- Fixed foot of a robotic arm on a medical cart; it houses the first joint's drive. 120 a year.
- Datum: z = 0 on the cart's top plate, on the arm's vertical axis.
- Angles count from +x, seen from above.
- Top plate: four M8 threads on a 166 mm circle, the first at 0°; two 6 mm dowels opposite each other on the same circle, at 160° and 340°, standing 8.3 mm proud; a 100 mm hole in the middle for leads.
- Drive: hangs from the top, 106 mm across, and reaches down to about z = 11. Its flange is 128 mm across and rests on a face at z = 143.5, with eight M5 screws on a 117 mm circle, the first at 0°, and one 4 mm dowel on the same circle at 292.5°.
- The turning shoulder above is 140 mm across, with its underside at z = 168.
- The cart's deck surrounds the part with a 143 mm hole. It falls toward the front and the sides, and lies between z = 136 and 146 there; a silicone seal, glued round the part, closes the gap. A camera stands 105 mm in front of the axis.
- Loads: 200 Nm bending, 200 Nm twist, 300 N weight.
- Wiped with disinfectant.

The drive fills most of the inside, so this is a tube with a foot. At this volume I sand cast it in A356 round one core that is open at the bottom, and machine only the two ends.

The neck is 140 mm across, to run on from the shoulder and pass the deck with 1.5 mm to spare. Its 4.5 mm wall is there for the casting: 200 Nm over a section modulus of 62.9 cm³ is 3 MPa. Under the drive's seat the wall thickens to a 17 mm ring, deep enough for M5 holes of 15 mm. The top stops 0.8 mm below the shoulder.

The foot is 190 mm across and 12 mm thick, and flares into the neck. Under 200 Nm the worst M8 screw sees about 0.7 kN. One dowel gets a round hole and the other a slot that points at it, so their spacing needs no tight tolerance.

The model, in FreeCAD:

```python
"""Base."""

import math

import FreeCAD as App
import Part
from FreeCAD import Vector

SHOULDER_Z = 286  # mounting face to J2
J1_FACE = -118
SEAM = 0.8
WALL = 4.5  # of the cast links
BASE_R = 70
CLEAR = {2: 2.4, 2.5: 2.9, 3: 3.4, 4: 4.5, 5: 5.5, 6: 6.6, 8: 9, 10: 11, 12: 13.5}
TIGHT = 0.02  # on the diameter of a dowel's hole
SLOT_PLAY, SLOT_RUN = 0.06, 1.5  # across and along the slot for the second dowel of a pair


def half_section(points):
    """The face between the (radius, z) corners of a turned piece."""
    return Part.Face(Part.makePolygon([Vector(r, 0, z) for r, z in [*points, points[0]]]))


def turned(points):
    return half_section(points).revolve(Vector(0, 0, 0), Vector(0, 0, 1), 360)


def polar(radius, angle, z=0):
    return Vector(radius * math.cos(math.radians(angle)), radius * math.sin(math.radians(angle)), z)


def spaced(count, first=0):
    return [first + 360 * k / count for k in range(count)]


def holes(diameter, spots, z0, z1):
    """Holes along z from z0 to z1."""
    return [Part.makeCylinder(diameter / 2, z1 - z0, Vector(p.x, p.y, z0)) for p in spots]


def dowel_seats(d, spots, z, hole_depth, slot_depth, hole_play=TIGHT, slot_play=SLOT_PLAY, run=SLOT_RUN):
    """The seats of two dowels, from z upward: a hole, and a slot that points at it and leaves their distance free."""
    first, second = (Vector(p.x, p.y, z) for p in spots)
    r = (d + slot_play) / 2
    way = (second - first).normalize()
    side = Vector(-way.y, way.x, 0) * r
    near, far = second - way * (run / 2), second + way * (run / 2)
    outline = Part.Wire([
        Part.LineSegment(near - side, far - side).toShape(),
        Part.Arc(far - side, far + way * r, far + side).toShape(),
        Part.LineSegment(far + side, near + side).toShape(),
        Part.Arc(near + side, near - way * r, near - side).toShape(),
    ])
    slot = Part.Face(outline).extrude(Vector(0, 0, slot_depth))
    return holes(d + hole_play, spots[:1], z, z + hole_depth) + [slot]


def circle(radius, angles):
    return [polar(radius, a) for a in angles]


DOWEL_PROUD = 4


class LARGE:
    """One size of cartridge, with the places along the axis that follow from its sizes."""
    flange, body = 64, 53
    mount_r, mount_screw, mount_count, mount_dowel = 58.5, 5, 8, 4
    mount_angles = spaced(mount_count)
    mount_dowel_spot = polar(mount_r, 540 / mount_count)
    race_z = mount_screw + 4.5
    seat_z = race_z + 15


BASE_FOOT_R, BASE_FOOT, BASE_BOLT_R, BASE_BOLT = 95, 12, 83, 8
BASE_BOLT_ANGLES, BASE_DOWELS, BASE_DOWEL, BASE_SLOT_DEPTH = spaced(4), circle(BASE_BOLT_R, spaced(2, 160)), 6, 9.5


def ring_end(j):
    """Where the thick ring ends that a cartridge is screwed to."""
    return j.seat_z + 3 * j.mount_screw + 2


def cartridge_seat(j):
    """What is machined out of a link for a cartridge: two bores, tapped holes, and the hole for the dowel that clocks it."""
    bores = turned([(0, 0), (j.flange + 0.5, 0), (j.flange + 0.5, SEAM), (j.flange, SEAM + 0.5), (j.flange, j.seat_z), (j.body + 0.5, j.seat_z), (j.body, j.seat_z + 0.5), (j.body, ring_end(j) + 1), (0, ring_end(j) + 1)])
    tapped = holes(j.mount_screw, circle(j.mount_r, j.mount_angles), j.seat_z, j.seat_z + 3 * j.mount_screw)
    dowel = holes(j.mount_dowel + TIGHT, [j.mount_dowel_spot], j.seat_z, j.seat_z + DOWEL_PROUD + 2)
    return bores.multiFuse(tapped + dowel).removeSplitter()


def base_form():
    top = SHOULDER_Z + J1_FACE - SEAM
    ring = top + SEAM - ring_end(LARGE)
    skin = turned([(0, 0), (BASE_FOOT_R, 0), (BASE_FOOT_R, BASE_FOOT + 0.8), (BASE_R + 3, BASE_FOOT + 4), (BASE_R, BASE_FOOT + 9), (BASE_R, top), (0, top)])
    room = turned([(0, -1), (BASE_R - WALL, -1), (BASE_R - WALL, ring - 8), (LARGE.body + 1, ring), (0, ring)])
    return skin, room


skin, room = base_form()
seat_place = App.Placement(Vector(0, 0, SHOULDER_Z + J1_FACE), App.Rotation(Vector(1, 0, 0), 180))
seat = cartridge_seat(LARGE).transformed(seat_place.toMatrix())

part = skin.cut(room).cut(seat)
part = part.cut(holes(CLEAR[BASE_BOLT], circle(BASE_BOLT_R, BASE_BOLT_ANGLES), 0, BASE_FOOT))
part = part.cut(holes(16, circle(BASE_BOLT_R, BASE_BOLT_ANGLES), BASE_FOOT, BASE_FOOT + 5))
part = part.cut(dowel_seats(BASE_DOWEL, BASE_DOWELS, 0, BASE_FOOT + 5, BASE_SLOT_DEPTH))

result = part.removeSplitter()
Part.show(result)
```
